On a shoulder pad 42 mm wide, a strap must stay centred while an elastic slides beneath it, and this part keeps both in place. Seen across the pad, with its centreline and top face as datum, the elastic is 25 mm wide and 1 mm thick, and the strap on top of it is 25 mm wide and 1.5 mm thick. The elastic must stay free to move lengthwise each time the wearer bends. The pad's cloth can be sewn anywhere outside the strap. The strap's main pull, up to 200 N, runs past this part, which sees only sideways drift and the pad's drag along the strap. Nothing else holds the pad to the strap, so the part is sewn to both. Each harness has four, so twenty are needed a year.

The load is small, but the clearance matters: if the guide clamps the elastic, the strap loses its spring. I bridge the strap with polyester tape, 1 mm thick and 15 mm wide, whose underside stands 2.6 mm above the pad. Strap and elastic together are 2.5 mm, so the elastic can slide, yet it can't ride up over the strap's edge.

The tape passes flat over the 25 mm strap, slopes down beside it, and meets the pad 16 mm from the centreline. That leaves a foot of about 5 mm on each side, up to the pad's edge, for the seam. It is a straight piece from the roll, and the sewing gives it its shape. I sew it to the strap first, with the elastic laid aside, and then sew its feet to the pad: a stitch through the elastic would stop it from sliding.

The part in CadQuery (millimetres):

```python
"""Strap guide: x across the pad from its centreline, y up from the middle of the strap's thickness, z along the strap.
The pad's top face lies at y = -1.85."""

import math
import cadquery as cq

WEB_W = 25
WEB_T = 1.5
CLOTH_T = 1
PLY = WEB_T + 0.1  # from one layer of a sewn lap to the next
ELASTIC_T = 1
GUIDE_W = 15
GUIDE_R = 1.5
GUIDE_RAMP = 3.5
SHOULDER_PAD_W = 42

ELASTIC_PLY = ELASTIC_T + PLY - WEB_T
GUIDE_TOP, GUIDE_FOOT = (WEB_T + CLOTH_T) / 2, CLOTH_T / 2 - (WEB_T / 2 + ELASTIC_PLY)

# The ramps are tangent to the bends at the foot and at the top
foot_y = GUIDE_FOOT + GUIDE_R
top_y = GUIDE_TOP - GUIDE_R
span = math.hypot(GUIDE_RAMP, top_y - foot_y)
slope = math.atan2(top_y - foot_y, GUIDE_RAMP) + math.asin(2 * GUIDE_R / span)

# Bends from left to right: centre x, y, radius (positive turns left), heading before and after
BENDS = [
    (-WEB_W / 2 - GUIDE_RAMP, foot_y, GUIDE_R, 0, slope),
    (-WEB_W / 2, top_y, -GUIDE_R, slope, 0),
    (WEB_W / 2, top_y, -GUIDE_R, 0, -slope),
    (WEB_W / 2 + GUIDE_RAMP, foot_y, GUIDE_R, -slope, 0),
]


def arcs(offset):
    """Start, middle and end of each bend, at an offset to the right of the course."""
    return [
        [
            (x + (r + offset) * math.sin(h), y - (r + offset) * math.cos(h))
            for h in (before, (before + after) / 2, after)
        ]
        for x, y, r, before, after in BENDS
    ]


near = -CLOTH_T / 2
far = CLOTH_T / 2
end_x = SHOULDER_PAD_W / 2

section = cq.Workplane("XY").moveTo(-end_x, GUIDE_FOOT - near)
for a, mid, b in arcs(near):
    section = section.lineTo(*a).threePointArc(mid, b)
section = section.lineTo(end_x, GUIDE_FOOT - near).lineTo(end_x, GUIDE_FOOT - far)
for a, mid, b in reversed(arcs(far)):
    section = section.lineTo(*b).threePointArc(mid, a)
section = section.lineTo(-end_x, GUIDE_FOOT - far).close()

result = section.extrude(GUIDE_W / 2, both=True)
```
